- Gives a durable thread to the screw that holds a cable clamp under the moulded base of a transfer switch.
- It sits in a reamed 8 mm hole that runs right through a boss of glass-filled thermoset. The hole is 25 mm long, and the boss at least 14.4 mm across.
- The clamp lies against the boss's lower end. Its M4 × 12 screw comes from below, through 2.4 mm of clamp.
- The clamp holds a 21 mm wire bundle. The whole harness weighs about 1.1 kg, so it pulls with 1.1 × 9.8 = 11 N at most at rest.
- The screw must come out and go back when the harness is replaced.
- Nothing may stand proud of the boss at either end.
- Dry indoor cabinet. One per switch, 3,000 a year.

An M4 thread cut straight into the thermoset would crumble after a few refits, so the thread is in metal. The post is turned, knurled and tapped from free-cutting brass bar, which suits 3,000 small round parts a year and needs no plating in a dry cabinet.

It is 8.04 mm across for a press fit in the 8 mm hole, and the knurl keeps it from turning with the screw. At 25 mm it is as long as the boss, so it grips over the full height and ends flush. Chamfers of 0.5 mm lead it in.

The thread is 12 mm deep. The screw uses 12 − 2.4 = 9.6 mm of it, more than twice its diameter. The hole is blind, with about 10 mm of solid brass above the drill's point, so a longer screw can't come out at the front of the base.

The model, in OpenSCAD:

```openscad
// Clamp post. Knurled brass insert that takes the harness clamp's screw.

$fn = 96;

CHAMFER = 0.5;
PRESS = 0.04;
COARSE = [[3, 0.5], [4, 0.7], [5, 0.8], [6, 1], [8, 1.25]];  // pitches
TAP_DRILL = [[3, 2.5], [4, 3.3], [5, 4.2], [6, 5], [8, 6.8]];
DRILL_POINT = 118;
BASE_TOP = 57;
RIM_Z = 32;
POST_D = 8;
POST_THREAD = [4, 12];
eps = 0.01;

// A cylinder with both rims chamfered.
module chamfered_cylinder(r, h, c) {
    rotate_extrude()
        polygon([[0, 0], [r - c, 0], [r, c], [r, h - c], [r - c, h], [0, h]]);
}

// A blind hole up from z = 0, with the drill's point.
module drilled(diameter, depth) {
    r = diameter / 2;
    rotate_extrude()
        polygon([[0, -eps], [r, -eps], [r, depth], [0, depth + r / tan(DRILL_POINT / 2)]]);
}

// A blind thread, drilled three pitches deeper.
module tapped(size, depth) {
    drilled(lookup(size, TAP_DRILL), depth + 3 * lookup(size, COARSE));
    translate([0, 0, -eps])
        cylinder(d = size, h = depth + eps);
}

difference() {
    chamfered_cylinder((POST_D + PRESS) / 2, BASE_TOP - RIM_Z, CHAMFER);
    tapped(POST_THREAD[0], POST_THREAD[1]);
}
```
